Top end piece of a surge arrester's varistor core, 6,000 a year. It passes current from a screwed lug into the column, and holds one end of the wound glass shell that keeps the column pressed.

From its outer face:
- A lug with a 32 mm flat base seats at 0. Its M12 × 1.75 stud is 23.5 mm long, the first 4 mm unthreaded.
- The column, 42 mm across, starts at 34 mm.
- The shell is wound round the outside, 47 mm across when finished. A film covers the side from 27 mm inward, and there the resin won't stick.
- Springs push the column outward with 3.6 kN, for life; the shell must hold it.
- Current: 10 kA surges, 16 kA for 0.2 s in a fault.

Aluminium bar conducts well, weighs little and turns quickly. The piece is 42 mm across, so the shell runs straight from the column onto it, and 34 mm high to fill the space.

The permanent 3.6 kN shouldn't hang on a resin bond alone. I turn a groove 10 mm wide and 2.5 mm deep, starting 6 mm from the outer face. Glass and resin fill it and form a key. Its shoulder has π/4 × (42² - 37²) = 310 mm², so it bears under 12 MPa. The groove ends 11 mm before the film begins, leaving bare metal for the resin as well.

The M12 thread is 26.5 mm deep, so the lug's stud stops 3 mm short and the base seats first. The drill point still leaves about 2 mm of metal under the contact face, which is finished in a second set-up.

The model, in build123d:

```python
"""Upper electrode."""

from math import radians, tan
from build123d import *

LUG_STUD_D = 12
LUG_STUD_PITCH = 1.75
BLOCK_D = 42
UPPER_ELECTRODE_H = 34
KEY_D, KEY_FROM, KEY_TO = 37, 6, 16  # groove for the shell, from each end of the core
UPPER_THREAD_L = 26.5
DRILL_POINT = 140
UP = (Align.CENTER, Align.CENTER, Align.MIN)


def turned(outline, axis=Axis.Z):
    """A solid of revolution from corners (x, z) or (x, z, fillet radius)."""
    with BuildPart() as body:
        with BuildSketch(Plane.XZ) as section:
            with BuildLine():
                Polyline([corner[:2] for corner in outline], close=True)
            make_face()
            for x, z, radius in (corner for corner in outline if len(corner) == 3):
                fillet(section.vertices().sort_by_distance((x, z))[0], radius)
        revolve(axis=axis)
    return body.part


def drill_depth(pitch, thread_l):
    return thread_l + 2 * pitch


def tapped_hole(d, pitch, length):
    """A blind thread down from z = 0, with the tap drill's run-out and point."""
    core, depth = (d - pitch) / 2, drill_depth(pitch, length)
    return turned([(0, 0), (d / 2, 0), (d / 2, -length), (core, -length), (core, -depth),
                   (0, -depth - core / tan(radians(DRILL_POINT / 2)))])


def make_washer(bore, d, height):
    with BuildPart() as washer:
        Cylinder(d / 2, height, align=UP)
        Hole(bore / 2)
    return washer.part


height = UPPER_ELECTRODE_H
d = LUG_STUD_D
pitch = LUG_STUD_PITCH
thread_l = UPPER_THREAD_L

with BuildPart() as end:
    Cylinder(BLOCK_D / 2, height, align=UP)
    with Locations((0, 0, KEY_FROM)):
        add(make_washer(KEY_D, BLOCK_D, KEY_TO - KEY_FROM), mode=Mode.SUBTRACT)
    with Locations(-Plane.XY):
        add(tapped_hole(d, pitch, thread_l), mode=Mode.SUBTRACT)

result = end.part
```
